- Datum: the vertical pan axis, at the arm's underside. The arm runs out along x and carries a camera's upright round a fixed post.
- Below, at x = 0: a hub with four 6-32 threads on a 38.1 mm circle, at 45 degrees to x, and a 25.3 mm pilot 1.4 mm high.
- Above, 25.4 mm up, centred at x = 108.6: an upright tube, 25.4 mm along x and 38.1 mm across. A block in its end has 6-32 threads at ±6.9 along x and ±13.5 across.
- Both joints use 6-32 × 1 1/4 screws with 5.7 mm heads, and 5.6 mm sleeves that keep the arm from being crushed.
- Two 1.1 mm leads rise at x = 0, pass inside the arm and go up into the upright. A 9 × 10 mm clip is stuck inside at x = 40 by hand.
- Load: 26.7 N at the camera, which may sit at x = −40. That bends the arm by up to 4 N m and, with the camera 60 mm to one side, twists it by 1.6 N m.
- Dry; 300 a year.

The arm has to be stiff, light and hollow for the leads. I use 38.1 × 25.4 mm 6061-T6 tube with a 1.6 mm wall, sawn to 152.4 mm, milled and anodised black. It runs from 25.4 mm behind the pan axis to 18.4 mm past the upright's centre.

At each joint the wall under the screw heads has 5.7 mm holes. A sleeve drops through and stands on the far wall, which has 3.7 mm holes. The screw then clamps that one wall to its neighbour and can't squeeze the tube. At the hub the sleeves enter from above; at the upright, from below.

A 25.4 mm hole takes the pilot and lets the leads in; a 12 mm hole lets them out into the upright. A 44.5 × 26.5 mm window in the top lets fingers reach the clip. At the window's outer end the camera's weight causes about 4 MPa of plain bending. The window costs far more in twist, so sideways knocks are the arm's weak case.

The model, in FreeCAD:

```python
"""Arm. The origin is on the pan axis, in the underside."""

import FreeCAD as App
import Part
from FreeCAD import Vector
import math

THREAD_D = 3.5
CLEAR_D = 3.7
HUB_PCD = 38.1
SMALL_PCD = 19.6
HUB_SQUARE, SMALL_SQUARE = HUB_PCD / math.sqrt(2), SMALL_PCD / math.sqrt(2)
TUBE_W, TUBE_H, WALL = 38.1, 25.4, 1.6
END_SCREW, WINDOW_R = 3.5, 3.2
END_HOLE = END_SCREW + (CLEAR_D - THREAD_D) / 2  # from either end of the arm to its spare holes, which take no screws
SERVO_WINDOW, KEY_WINDOW = (44.5, 26.5), 19.5
AXLE_D = 25.4
ARM_L, ARM_BACK, ARM_WINDOW_X, UPRIGHT_X = 152.4, 25.4, 51, 108.6
CORNER_BORE = 12
SPACER_HOLE_D = 5.7


def polar(radius, angle):
    return radius * math.cos(math.radians(angle)), radius * math.sin(math.radians(angle))


def circle_of(pcd, count, start=0):
    return [polar(pcd / 2, start + 360 * k / count) for k in range(count)]


def corners(width, height):
    return [(x * width / 2, y * height / 2) for x in (-1, 1) for y in (-1, 1)]


HUB_HOLES = circle_of(HUB_PCD, 4, 45)
CORNER_HOLES = [(UPRIGHT_X + x, y) for x, y in corners(SMALL_SQUARE, HUB_SQUARE)]


def drill(diameter, x, y, z, height):
    return Part.makeCylinder(diameter / 2, height, Vector(x, y, z))


def window(width, height, x, z):
    """A block with rounded upright edges, centred on x, from z up."""
    block = Part.makeBox(width, height, TUBE_H, Vector(x - width / 2, -height / 2, z))
    upright = [e for e in block.Edges if e.BoundBox.ZLength > TUBE_H / 2]
    return block.makeFillet(WINDOW_R, upright)


ends = (END_HOLE - ARM_BACK, ARM_L - ARM_BACK - END_HOLE)
middle = TUBE_H / 2
below = middle - TUBE_H

arm = Part.makeBox(ARM_L, TUBE_W, TUBE_H, Vector(-ARM_BACK, -TUBE_W / 2, 0))
arm = arm.cut(Part.makeBox(ARM_L + 2, TUBE_W - 2 * WALL, TUBE_H - 2 * WALL,
                           Vector(-ARM_BACK - 1, -TUBE_W / 2 + WALL, WALL)))

# both walls: pan bore, hub and corner screws, spare end holes
cuts = [drill(AXLE_D, 0, 0, below, 2 * TUBE_H)]
for x, y in HUB_HOLES + CORNER_HOLES + [(x, 0) for x in ends]:
    cuts.append(drill(CLEAR_D, x, y, below, 2 * TUBE_H))
arm = arm.cut(cuts)

# top wall
cuts = [drill(SPACER_HOLE_D, x, y, middle, TUBE_H) for x, y in HUB_HOLES]
cuts.append(window(*SERVO_WINDOW, ARM_WINDOW_X, middle))
cuts.append(drill(CORNER_BORE, UPRIGHT_X, 0, middle, TUBE_H))  # way of the tilt leads
arm = arm.cut(cuts)

# bottom wall
cuts = [window(KEY_WINDOW, KEY_WINDOW, UPRIGHT_X, below)]
cuts += [drill(SPACER_HOLE_D, x, y, below, TUBE_H) for x, y in CORNER_HOLES]
arm = arm.cut(cuts)

arm = arm.cut([Part.makeCylinder(CLEAR_D / 2, 2 * TUBE_W, Vector(x, -TUBE_W, middle), Vector(0, 1, 0))
               for x in ends])

result = arm
Part.show(result)
```
